A drone's stabilised camera, 35 g with its motors and electronics, hangs from one bracket that floats on four soft dampers; 50,000 a year. Take the crossing of the camera's two axes as the datum, x across, y aft, z up. The dampers stand at (±19, 4) and (±19, 24.5); each has a 4.4 mm neck that grips 1.4 mm of thickness from z 28.5 upward.

The roll motor, 17 mm across, bolts on at y 25 with its axis on the datum. It has a 4 mm pilot and three M1.6 threads on a 9 mm circle, one straight up, and takes screws 4 mm long. It makes up to 8 mN m. A circuit board of 40 x 22 mm sits above at z 31.4, centred at y 16, with 1.7 x 6 mm tapping screws at x ±17. The bracket reaches the motor through a window in the floor, at z 21.5 to 22.8; the window is 26 mm wide and runs from y 12 to 30.7. An 18 mm wide slot leads to it, by which the unit slides in from the front.

The motor hangs almost 30 mm below the dampers, so any bending of the bracket would shake the picture. PC is stiff and tough enough at this size, and one moulding replaces a plate, an angle and two standoffs.

The top is a plate of 45.2 x 28.6 mm, 1.4 mm thick to suit the dampers' necks, with four 4.4 mm holes. From it a wall drops to the motor, 16 mm wide at its foot; with its draft it leaves about 0.7 mm at each side in the slot as it slides in, and 4.7 mm in the window, where it floats. The wall is 2.1 mm thick at the foot and 2.9 mm at the top, where bending is greatest. Two thin ribs behind it brace the corner. PC cracks readily from a sharp notch, so that corner has a radius of 0.7 mm, half the plate's thickness, in front and behind.

The motor's face has a pilot hole 0.05 mm over size, which centres it, and three 1.9 mm screw holes. Two bosses lift the board 1.5 mm off the plate. They also reach below it, because a 6 mm screw needs more depth than the plate gives.

The model, in CadQuery:

```python
"""Gimbal mount, built about the crossing of the camera's two axes.

MOUNT_Z, MOUNT_PLAN, DAMPERS, GIMBAL_BOARD_Y and GIMBAL_BOARD_Z are measured in the aircraft, where that crossing lies at GIMBAL.
"""

import math
import cadquery as cq

DRAFT = 1.0
SIDE_DRAFT = 0.6
SMALL_BOSS = 3.8
SMALL_DEPTH = 5.6
HARD_PILOT = 1.48
M16_CLEAR = 1.9
GIMBAL_BOARD_PITCH = 34
GIMBAL_BOARD_Y = -64
GIMBAL_BOARD_Z = 53.4
GIMBAL = (0, -80, 22)
BRIDGE_Y = 13
BRIDGE_T = 2.2
ROLL_MOTOR_L = 9.8
ROLL_PCD = 9
MOUNT_Z, MOUNT_T, MOUNT_PLAN, MOUNT_HALF = 50.5, 1.4, [(22.6, -79.6, 3.6), (22.6, -51, 3.6)], 8
DAMPERS = [(19, -76), (19, -55.5)]
DAMPER_NECK = 4.4


def tan(degrees):
    return math.tan(math.radians(degrees))


def pairs(spots):
    return [(side * x, y) for x, y in spots for side in (1, -1)]


def drafted(x0, x1, z0, z1):
    """A block from y = 0 to 40 whose sides widen toward z1."""
    spread = (z1 - z0) * tan(SIDE_DRAFT)
    return (
        cq.Workplane("XZ")
        .polyline([(x0, z0), (x1, z0), (x1 + spread, z1), (x0 - spread, z1)])
        .close()
        .extrude(-40)
    )


def along_x(points):
    """A profile of (y, z), drawn from x = -20 to 20."""
    return cq.Workplane("YZ", origin=(-20, 0, 0)).polyline(points).close().extrude(40)


ROLL_FACE = BRIDGE_Y + BRIDGE_T
MOUNT_FACE = ROLL_FACE + ROLL_MOTOR_L
ROLL_PILOT = 4

MOUNT_TOP = MOUNT_Z + MOUNT_T - GIMBAL[2]

low = MOUNT_TOP - MOUNT_T
root = MOUNT_T / 2  # radius between wall and plate, as PC cracks from a sharp corner

# Plate with its board bosses and damper holes, in the aircraft's frame
(half, y0, corner), (_, y1, _) = MOUNT_PLAN
plate = (
    cq.Workplane("XY", origin=(0, (y0 + y1) / 2, MOUNT_Z))
    .rect(2 * half, y1 - y0)
    .extrude(MOUNT_T)
    .edges("|Z")
    .fillet(corner)
)

boss_r = (SMALL_BOSS + 0.1) / 2
boss_top, boss_bottom = GIMBAL_BOARD_Z, GIMBAL_BOARD_Z - SMALL_DEPTH
boss = (
    cq.Workplane("XZ")
    .polyline([
        (0, boss_bottom),
        (boss_r - (MOUNT_Z - boss_bottom) * tan(DRAFT), boss_bottom),
        (boss_r, MOUNT_Z),
        (boss_r - (boss_top - MOUNT_Z) * tan(DRAFT), boss_top),
        (0, boss_top),
    ])
    .close()
    .revolve(360, (0, 0), (0, 1))
)
board_holes = pairs([(GIMBAL_BOARD_PITCH / 2, GIMBAL_BOARD_Y)])
for x, y in board_holes:
    plate = plate.union(boss.translate((x, y, 0)))

plate = (
    plate
    .cut(cq.Workplane("XY", origin=(0, 0, 45)).pushPoints(board_holes).circle(HARD_PILOT / 2).extrude(10))
    .cut(cq.Workplane("XY", origin=(0, 0, 50)).pushPoints(pairs(DAMPERS)).circle(DAMPER_NECK / 2).extrude(3))
    .translate((0, -GIMBAL[1], -GIMBAL[2]))
)

# Wall that carries the roll motor
wall = (
    along_x([
        (MOUNT_FACE, -8), (MOUNT_FACE + 2.1, -8), (MOUNT_FACE + 2.5, low), (MOUNT_FACE + 3.5, low), (MOUNT_FACE + 3.5, low + 1),
        (MOUNT_FACE - 1.5, low + 1), (MOUNT_FACE - 1.5, low), (MOUNT_FACE - 0.4, low), (MOUNT_FACE, 10),
    ])  # y, z; its head lies within the plate
    .edges(cq.selectors.BoxSelector((-1, MOUNT_FACE - 0.5, low - 0.1), (1, MOUNT_FACE + 2.6, low + 0.1)))
    .fillet(root)
    .intersect(drafted(-MOUNT_HALF, MOUNT_HALF, -8, low + 1))
)

rib = (
    along_x([(MOUNT_FACE + 1, 4), (MOUNT_FACE + 4, low), (MOUNT_FACE + 1, low + 1)])
    .intersect(drafted(MOUNT_HALF - 2.2, MOUNT_HALF - 1.2, 4, low + 1))
)

roll_face_holes = (
    cq.Workplane("XZ", origin=(0, MOUNT_FACE + 3, 0))
    .circle((ROLL_PILOT + 0.05) / 2)
    .polarArray(ROLL_PCD / 2, 90, 360, 3)
    .circle(M16_CLEAR / 2)
    .extrude(4)
)

result = plate.union(wall).union(rib).union(rib.mirror("YZ")).cut(roll_face_holes)
```
